Left half of a walking toy's gearbox; the right half meets it at mid-plane. Datum: hip axis; x up the body, y toward the back, z left from mid-plane, mm.

- Steel pins, 2 × 26, centred on z 0: (0, 0), (10.5, 0), (17.9, 7.4). Their gears end at z 1.4, 4.9, 5.1.
- Shaft hubs, 7.6 diameter: (−16.8, 0), (7.4, 15.1), (−42.3, −1.7).
- Motor along x: face x 31.4, axis y 7.4; 20.1 across, 15.1 over flats, 25 long.
- Inside parts reach z 11.4 (the spikes' comb); outside gears fill z 14–18.
- Idler bores: 8.24 at (0, 0); 6.04 at (23.7, 19.2), (−31.6, 7.9).
- Leg rocker, bore 8.14: hip, z 18.6–25. Arm lever, bore 4.24: (48.5, 7.3), z 18.6–24.
- Spike pivot, 3.4: (−27.5, 20).
- Head tubes, 7: (68.7, 27.3), (88.7, 30.8). Jaw pin, 4.2: (79.7, 20.4).
- Cell-bay roof: y −17.4.
- Chest screw, 2.2, along y: x 59.5, z 22.2. It clamps the gearbox between the torso's shells, which leave y 11–13 free there.
- Nape screw's boss, 5 where it passes the neck: (76.2, 36.2). Jaw spring, 4.4: top at (74.9, 43.5), leaning 30° from y toward x.
- Idler caps, 3.4 × 5, glued into the idlers' posts.
- Screws between the halves: tapping, 2.2 × 8.

Crank torque 0.1 N m. Yearly: 100,000.

Everything here hangs on one set of centres, so I put them all in one ABS moulding. Shafts, posts and neck then keep their positions without adjustment.

The side plate lies from z 11.9 to 13.5, between the inside parts and the outside gears. A wall round gears and motor runs from it to the mid-plane and stiffens it. The core forms that wall; the cavity forms the posts outside.

The steel pins stand in blind holes, in bosses that also locate the gears endways. The shaft hubs run directly in the plate, in 7.84 mm holes. Raised faces round them, 0.25 mm high, keep the gears off the plate; each hub bears over about 1.5 mm. At these loads no bushes are needed.

The hip post is 8 mm at its root and hollow, so that it does not sink in moulding. Ribs close to the motor's flats stop it turning. The plate continues upward as the neck, where flanges and sleeves stiffen it round the head's tubes. Three long bosses take the screws from the other half. They are 4.9 mm thick at the 1.6 mm plate; left solid for the 16 mm below the screw holes, they would sink and cool slowly. So each has a core from outside, 2.2 mm wide and 16 mm deep, which leaves walls of 1.4 mm and a 2 mm floor under the screw hole.

The part in FreeCAD (millimetres):

```python
"""Left gearbox. The hip axis stands at X 40, Y 60. Z points right, so this half lies at negative Z.
The points of neck, nape screw and jaw are those of the standing toy, x forward and z up; they are turned by LEAN."""

import math
import FreeCAD as App
import Part
from FreeCAD import Vector

WALL = 1.6
DRAFT = 1.0
FINE = 0.6
PLAY = 0.24
SNUG = 0.04
LEAD = 0.3  # lead-in chamfer
GROOVE = 0.7
COVE, RIB_COVE = WALL / 2, WALL / 4  # radius of an inside corner between walls, and at the root of a rib or a boss
PILOT = 1.76
PILOT_DEEP = 7.4
SCREW_HOLE = 2.6
BOSS = 4.8
PLUG_D = 3.4
PLUG_L = 5
LEAN = 30
CHEST_SCREW = (99.5, 22.2, 71)
BAY_ROOF = 41
PINION = 10
WHEEL = 32
FAST = 0.5
SLOW = 0.8
FAST_STEP, SLOW_STEP = FAST * (PINION + WHEEL) / 2, SLOW * (PINION + WHEEL) / 2
HIP, SHOULDER = (40, 60), (88.5, 67.3)
CRANK, SECOND_AT = (HIP[0] - SLOW_STEP, HIP[1]), (HIP[0] + FAST_STEP, HIP[1])
CROWN_WAY, CAM_WAY, FRONT_WAY, REAR_WAY, TAIL_WAY = 45, 64, 14, 152, 222
BOX_IN = 11.9
BOX_OUT = 13.5
PIN_D = 2
PIN_L = 26
CROWN_Z = (-5.1, 3.3)
SECOND_Z = (-1, 6.6)
CROWN_THRUST = 0.04  # the mesh pushes the crown onto its boss, so it stands there: the contact ratio is 1.3, and 1.1 with all plays used
MOTOR_D, MOTOR_FLATS, MOTOR_L, MOTOR_BOSS, MOTOR_NOSE = 20.1, 15.1, 25, 6.1, 13.5  # size 130; its face lies MOTOR_NOSE ahead of the crown's axis
BOX_SCREWS = [(45, 45.3), (-3, 69.6), (104, 67.4)]
BOSS_CORE = (2.2, 16)  # it hollows a long screw boss from outside, so that it does not sink: diameter and depth
EAR_T = 2
NECK = [(61, 120.5, 2), (66, 125.5, 1), (66, 134.5, 2), (71, 139.5, 3), (71, 148.4, 4.6), (44.4, 148.4, 0.6), (44.4, 122, 4)]  # x, z and corner radius, upright
NECK_FLANGES, NECK_FLANGE_Y = [[(60.1, 113), (60.1, 135), (63.2, 139.4)], [(45.3, 116.4), (45.3, 145)], [(56.8, 142), (62, 142.5)], [(51.2, 134), (51.8, 137.2)]], 6  # x and z, upright
NECK_TUBE = 7
NECK_END = 8.5
NECK_SLEEVE = 10
BIG = 24
SMALL = 18
SHOW_Z = (14, 18)
HUB_D = 7.6
POST_D = 5.8
IDLER_FLOAT, SHAFT_FLOAT = 0.12, 0.25  # from a thrust face to an idler, and to a gear that is pressed home on a sawn shaft
GUARD_D, GUARD_T, GUARD_PAST = SLOW * (SMALL + 2) + 1.4, 1.2, 3  # a curved rib keeps the leads out of the hip idler's teeth: its bore, its wall, and how far its ends pass the hip's axis
LEVER_Z = (18.6, 21.8)
HIP_POST = 8
HIP_POST_END = 25
ARM_POST = 4
ARM_POST_END = 24
COMB_PIVOT = (12.5, 80)
COMB_PEG = 3.4
NAPE_SCREW = (52.5, 141.4)
NECK_PEGS = [(50.5, 130), (66, 143)]
JAW_AT = (63.5, 129.5)
JAW_PIN = 4.2
JAW_TAIL_T = 2.6
JAW_SPRING_AT = 15.8
JAW_SPRING, JAW_POCKET = dict(wire=0.35, outer=4.4, active_coils=14, free_length=24, fitted_length=16.3), 3


def along(start, distance, angle):
    return start[0] + distance * math.cos(math.radians(angle)), start[1] + distance * math.sin(math.radians(angle))


def bearing(start, end):
    return math.degrees(math.atan2(end[1] - start[1], end[0] - start[0]))


def turned(point, angle):
    return along((0, 0), math.hypot(*point[:2]), bearing((0, 0), point) + angle)


CROWN_AT = along(SECOND_AT, FAST_STEP, CROWN_WAY)
CAM_AT = along(HIP, SLOW * (SMALL + BIG) / 2, CAM_WAY)
FRONT_IDLER = along(CAM_AT, SLOW * (SMALL + BIG) / 2, FRONT_WAY)
REAR_IDLER = along(CRANK, SLOW * (SMALL + BIG) / 2, REAR_WAY)
TAIL_SHAFT = along(REAR_IDLER, SLOW * SMALL, TAIL_WAY)
MOTOR_AT = (CROWN_AT[0] + MOTOR_NOSE, CROWN_AT[1])
JAW_SPRING_FOOT = (JAW_AT[0] - JAW_SPRING_AT, 0, JAW_AT[1] + JAW_TAIL_T / 2)


def inset(points, by):
    """A polygon with every side moved inward; a third number is the corner's radius."""
    way = math.copysign(1, sum(p[0] * q[1] - p[1] * q[0] for p, q in zip(points, [*points[1:], points[0]])))
    out = []
    for k, p in enumerate(points):
        a, b = (math.radians(bearing(*pair)) for pair in ((points[k - 1], p), (p, points[(k + 1) % len(points)])))
        move = way * by / (1 + math.cos(b - a))
        corner = (p[0] - move * (math.sin(a) + math.sin(b)), p[1] + move * (math.cos(a) + math.cos(b)))
        out.append((*corner, max(p[2] - math.copysign(1, way * math.sin(b - a)) * by, 0.3)) if len(p) > 2 else corner)
    return out


def box(x0, x1, y0, y1):
    return [(x0, y0), (x1, y0), (x1, y1), (x0, y1)]


def contour(points, z=0.0):
    """A closed wire at height z through the points, with their corner radii."""
    runs = []
    for k, p in enumerate(points):
        here = Vector(p[0], p[1], z)
        a, b = ((Vector(q[0], q[1], z) - here).normalize() for q in (points[k - 1], points[(k + 1) % len(points)]))
        half, r = a.getAngle(b) / 2, p[2] if len(p) > 2 else 0
        runs.append([here + a * (r / math.tan(half)), here + (a + b).normalize() * (r / math.sin(half) - r), here + b * (r / math.tan(half))] if r else [here])
    edges = []
    for run, after in zip(runs, [*runs[1:], runs[0]]):
        if len(run) > 1:
            edges.append(Part.Arc(*run).toShape())
        edges.append(Part.LineSegment(run[-1], after[0]).toShape())
    return Part.Wire(edges)


def faceted(low, high):
    """A solid with flat faces between two rings of corners."""
    sides = zip(low, [*low[1:], low[0]], [*high[1:], high[0]], high)
    faces = [Part.Face(Part.makePolygon([*f, f[0]])) for f in (low, high, *sides)]
    return Part.makeSolid(Part.makeShell(faces))


def slab(points, z0, z1, draft=DRAFT):
    """The outline at z0, extruded to z1; it narrows on the way by the draft, or widens if that is negative."""
    if not draft:
        return Part.Face(contour(points, z0)).extrude(Vector(0, 0, z1 - z0))
    far = inset(points, abs(z1 - z0) * math.tan(math.radians(draft)))
    if all(len(p) == 2 for p in points):
        return faceted([Vector(*p, z0) for p in points], [Vector(*p, z1) for p in far])
    return Part.makeLoft([contour(points, z0), contour(far, z1)], True, True)


def peg(at, d, z0, z1, draft=DRAFT):
    """A round post or hole, d across at z0, with draft toward z1."""
    base, way, long = Vector(at[0], at[1], z0), Vector(0, 0, math.copysign(1, z1 - z0)), abs(z1 - z0)
    if not draft:
        return Part.makeCylinder(d / 2, long, base, way)
    return Part.makeCone(d / 2, d / 2 - long * math.tan(math.radians(draft)), long, base, way)


def turning(profile, at=(0, 0)):
    """A profile of radius and height, revolved about Z."""
    points = [Vector(r, 0, h) for r, h in profile]
    solid = Part.Face(Part.makePolygon([*points, points[0]])).revolve(Vector(0, 0, 0), Vector(0, 0, 1), 360)
    return solid.translated(Vector(at[0], at[1], 0))


def post(at, d, z0, z1, draft=FINE):
    """A drafted post from z0 with a lead-in at its tip z1."""
    tip, way = d / 2 - abs(z1 - z0) * math.tan(math.radians(draft)), math.copysign(LEAD, z1 - z0)
    return turning([(0, z0), (d / 2, z0), (tip, z1 - way), (tip - LEAD, z1), (0, z1)], at)


def bore(at, d, z0, z1, draft=0.0):
    """A hole from its mouth z0, which has a lead-in, to z1."""
    way = math.copysign(LEAD, z1 - z0)
    return turning([(0, z0), (d / 2 + LEAD, z0), (d / 2, z0 + way), (d / 2 - abs(z1 - z0) * math.tan(math.radians(draft)), z1), (0, z1)], at)


def socket_hole(at, d, z0, z1):
    """A hole that has its size at its far end z1, and opens toward its mouth by the least draft."""
    return bore(at, d + 2 * abs(z1 - z0) * math.tan(math.radians(0.55)), z0, z1, 0.55)


def pilot(at, z0, way, deep=PILOT_DEEP, d=PILOT):
    """The hole in which a tapping screw cuts its thread."""
    return bore(at, d + 0.06, z0, z0 + way * deep, 0.5)


def pillar(at, top, root, d):
    """A boss that is d across at its free end and grows toward its root."""
    return peg(at, d, top, root, -FINE)


def point_on(edge, t):
    return edge.valueAt(edge.FirstParameter + t * (edge.LastParameter - edge.FirstParameter))


def edges_at(part, z):
    """The edges that lie flat at that height."""
    return [edge for edge in part.Edges if all(abs(point_on(edge, t).z - z) < 1e-3 for t in (0, 0.4, 1))]


def stripe(line, wide=GROOVE):
    """The outline of a narrow band along a bent line."""
    ways = [bearing(a, b) for a, b in zip(line, line[1:])]
    bends = [(a + math.remainder(b - a, 360) / 2, wide / 2 / math.cos(math.radians(math.remainder(b - a, 360) / 2))) for a, b in zip([ways[0], *ways], [*ways, ways[-1]])]
    return [along(p, half, way + 90) for p, (way, half) in zip(line, bends)] + [along(p, half, way - 90) for p, (way, half) in zip(line, bends)][::-1]


def box_floor():
    return CRANK[1] - SLOW * WHEEL / 2 - 1.3 - WALL


def box_outline():
    """The wall round gears and motor."""
    low, r = box_floor(), CRANK[1] - box_floor()
    motor = (MOTOR_AT[1] - MOTOR_D / 2 - 0.25 - WALL, MOTOR_AT[1] + MOTOR_D / 2 + 0.25 + WALL)
    end = MOTOR_AT[0] + MOTOR_L + 0.2 + WALL
    return [(CRANK[0] - r, low, r - 0.5), (33, low, 8), (38.5, 49.4, 3), (55.5, 49.4, 6), (63, motor[0], 3), (end, motor[0], 2), (end, motor[1], 2), (52, motor[1], 2), (47, CRANK[1] + r, 2), (CRANK[0] - r, CRANK[1] + r, r - 0.5)]


def box_plate():
    """The side plate stands on the bay's roof and over the switch, and reaches back to the tail's shaft, up beside the comb, and into the head as its neck."""
    neck = [(*turned(p, -LEAN), r) for *p, r in NECK]
    return [(7, BAY_ROOF + WALL, 2), (50, BAY_ROOF + WALL, 4), *((*p[:2], r) for p, r in zip(inset(box_outline(), -0.25)[4:6], (3, 2))), (107.6, 64, 3), *neck, (84, 79.8, 6), (66, 84.4, 5), (10.5, 83.2, 6), (-8.4, 70, 4), (-8.8, 52.4, 5), (7, 52.4, 1)]


def cap_holes(side):
    return [socket_hole(at, PLUG_D + 0.03, side * (SHOW_Z[1] + 0.25), side * (SHOW_Z[1] - PLUG_L - 0.1)) for at in (FRONT_IDLER, REAR_IDLER)]


def neck_holes():
    """The holes for the head's tubes and for the bosses of its nape screw: middle and diameter."""
    return [(turned(at, -LEAN), d) for at, d in (*((at, NECK_TUBE + 0.14) for at in NECK_PEGS), (NAPE_SCREW, BOSS + 0.3))]


def neck_bores(side):
    return [bore(at, d, side * BOX_OUT, side * (NECK_END - 0.3), 0.55) for at, d in neck_holes()]


def neck_fittings(side):
    """Flanges and sleeves stiffen the neck, and its two halves make a pocket for the top of the jaw's spring."""
    x, _, foot = JAW_SPRING_FOOT
    top, r, (rear, roof, _) = foot + JAW_SPRING["fitted_length"], JAW_SPRING["outer"] / 2 - 0.06, NECK[-2]
    low = top - JAW_POCKET
    pocket = [(rear + 0.03, low), (x - r, low), (x - r, top - 0.12), (x + r, top - 0.12), (x + r, low + 0.3), (x + r + 1.2, low + 1.3), (x + r + 1.2, roof - 0.2), (rear + 0.03, roof - 0.5)]
    ribs = [(pocket, 0), (box(x - r - 0.3, x + r + 0.3, top - JAW_POCKET / 2, top + 0.5), r + 0.16), *((stripe(flange, 1.4), NECK_FLANGE_Y) for flange in NECK_FLANGES)]
    return [*(slab([turned(p, -LEAN) for p in outline], side * BOX_IN, side * end, FINE) for outline, end in ribs), *(peg(at, d + NECK_SLEEVE - NECK_TUBE - 0.3, side * BOX_IN, side * NECK_END) for at, d in neck_holes())]


def jaw_slot(side):
    """It carries the jaw until the head is closed round it."""
    x, z = JAW_AT
    r = JAW_PIN / 2 + 0.2
    outline = [(x - r, z - r, r - 0.1), (x + 1, z - r, 0), (x + 4, z - r - 1.2, 0), (x + 4, z + r + 1.2, 0), (x + 1, z + r, 0), (x - r, z + r, r - 0.1)]
    return slab([(*turned(p, -LEAN), corner) for *p, corner in outline], side * (BOX_IN - 0.1), side * (BOX_OUT + 0.1), 0)


def rooted(rib, floor, radius=RIB_COVE):
    """A wall, rib or boss that stands on the gearbox's plate at height floor, with its root rounded into a pad that lies within that plate."""
    b = rib.BoundBox
    footed = rib.fuse(slab(inset(box(b.XMin, b.XMax, b.YMin, b.YMax), -2 * radius), floor, floor + math.copysign(RIB_COVE, floor), 0))
    root = [edge for edge in edges_at(footed, floor) if rib.distToShape(Part.Vertex(point_on(edge, 0.5)))[0] < radius / 2]
    return footed.makeFillet(radius, root)


def box_inside(side, bosses):
    """All that stands inside the plate: the wall round gears and motor, the motor's front seat and two ribs, the neck's fittings, and the bosses."""
    floor, seats = side * BOX_IN, (MOTOR_AT[1] - 11, MOTOR_AT[1] + 11)
    ribs = [slab(box(MOTOR_AT[0] - WALL, MOTOR_AT[0] - 0.02, *seats), floor, 0, FINE), *(slab(box(u, u + 1.5, *seats), floor, side * (MOTOR_FLATS / 2 + 0.03)) for u in (MOTOR_AT[0] + 3.4, MOTOR_AT[0] + 13.4))]
    wall = slab(box_outline(), floor, 0, FINE).cut(slab(inset(box_outline(), WALL), floor, 0, -FINE))
    inside = rooted(wall, floor, COVE)
    for rib in (*ribs, *neck_fittings(side), *bosses):
        inside = inside.fuse(rooted(rib, floor)).removeSplitter()
    return inside.common(slab(inset(box_plate(), 0.03), floor + side * WALL / 2, -floor - side, 0))


def lead_guard(side):
    """It shields the hip idler from below and ahead, and presses the spare length of the leads down as the works go in."""
    root, edge = side * BOX_OUT, side * (SHOW_Z[1] + 0.2)
    guard = peg(HIP, GUARD_D + 2 * GUARD_T, root, edge).cut(peg(HIP, GUARD_D, root, edge, -DRAFT))
    return guard.common(slab(box(HIP[0] - GUARD_PAST, HIP[0] + GUARD_D, HIP[1] - GUARD_D, HIP[1] + GUARD_PAST), root, edge))


side = -1

z = lambda *heights: [side * h for h in heights]
ear_u, ear_y, ear_w = CHEST_SCREW
pins = [(CROWN_AT, CROWN_Z[0] + 0.2 - CROWN_THRUST), (SECOND_AT, SECOND_Z[0] - 3.9), (HIP, SECOND_Z[0] - 0.4)]
bosses = [pillar(at, end + side * 0.2, side * BOX_IN, 4.4) for at, end in pins]
bosses += [pillar(at, BOX_IN, -BOX_IN, BOSS - 0.4) for at in BOX_SCREWS]

half = slab(box_plate(), *z(BOX_IN, BOX_OUT)).multiFuse([box_inside(side, bosses), lead_guard(side)]).removeSplitter()
half = half.multiFuse([peg(at, d, *z(BOX_OUT, SHOW_Z[0] - IDLER_FLOAT)) for at, d in ((HIP, HIP_POST + 3.4), (FRONT_IDLER, 8.4), (REAR_IDLER, 8.4))]).removeSplitter()  # thrust faces
half = half.multiFuse([peg(at, d, *z(BOX_OUT, SHOW_Z[0] - SHAFT_FLOAT)) for at, d in ((CRANK, 17), (CAM_AT, 11), (TAIL_SHAFT, 10))]).removeSplitter()
half = half.multiFuse([post(HIP, HIP_POST, *z(BOX_OUT, HIP_POST_END)), *(post(at, POST_D, *z(BOX_OUT, SHOW_Z[1] + 0.25)) for at in (FRONT_IDLER, REAR_IDLER))]).removeSplitter()
half = half.multiFuse([peg(SHOULDER, 6.4, *z(BOX_OUT, LEVER_Z[0] - 0.2)), post(SHOULDER, ARM_POST, *z(BOX_OUT, ARM_POST_END))]).removeSplitter()
half = half.fuse(slab(box(ear_u - 4, ear_u + 3.6, ear_w - 0.07, ear_w + EAR_T + 0.07), *z(BOX_OUT - 0.5, ear_y + 2), 0.5)).removeSplitter()  # an ear that the chest screw clamps
half = half.cut(slab(box(ear_u - SCREW_HOLE / 2, ear_u + SCREW_HOLE / 2, ear_w - 1, ear_w + EAR_T + 1), *z(ear_y - 1.4, ear_y + 3), -DRAFT))
half = half.cut(slab(box(CAM_AT[0] - 6, CAM_AT[0] + 6, 71, 82), side * BOX_IN, -side, -DRAFT))  # room for the 6.2 mm sleeve on the cam's shaft; the cam itself turns in the right half
motor = Part.makeCylinder((MOTOR_BOSS + SNUG) / 2, MOTOR_L + 6, Vector(MOTOR_AT[0] - 3, MOTOR_AT[1], 0), Vector(1, 0, 0))
half = half.cut([motor, *(slab(box(MOTOR_AT[0] + MOTOR_L - 1, MOTOR_AT[0] + MOTOR_L + 3, w - 1.5, w + 1.5), side * 2.5, -side, -DRAFT) for w in (MOTOR_AT[1] - 6.6, MOTOR_AT[1] + 6.6))])
half = half.cut([pilot(at, BOX_IN, -1) for at in BOX_SCREWS])
half = half.cut([peg(at, BOSS_CORE[0], -BOX_OUT, BOSS_CORE[1] - BOX_OUT, FINE) for at in BOX_SCREWS])
for at, end in pins:  # the pins stand in blind holes
    half = half.cut(socket_hole(at, PIN_D + 0.06, end + side * 0.2, side * (PIN_L / 2 + 0.1)))
half = half.multiFuse([peg(at, 4.4, *z(BOX_OUT - 0.3, BOX_OUT + 0.8), 30) for at in (CROWN_AT, SECOND_AT)]).removeSplitter()
half = half.cut([bore(at, HUB_D + PLAY, *z(SHOW_Z[0] - SHAFT_FLOAT, BOX_IN - 0.5)) for at in (CRANK, CAM_AT, TAIL_SHAFT)])
half = half.cut(cap_holes(side))
half = half.cut([peg(HIP, HIP_POST - 3.6, *z(HIP_POST_END, BOX_OUT + 1.5), FINE), peg(SHOULDER, 3, *z(BOX_IN, LEVER_Z[0] - 1.8)), bore(COMB_PIVOT, COMB_PEG + PLAY, *z(BOX_IN, BOX_OUT + 1))])
half = half.cut([jaw_slot(side), *neck_bores(side)])

result = half.removeSplitter()
Part.show(result)
```
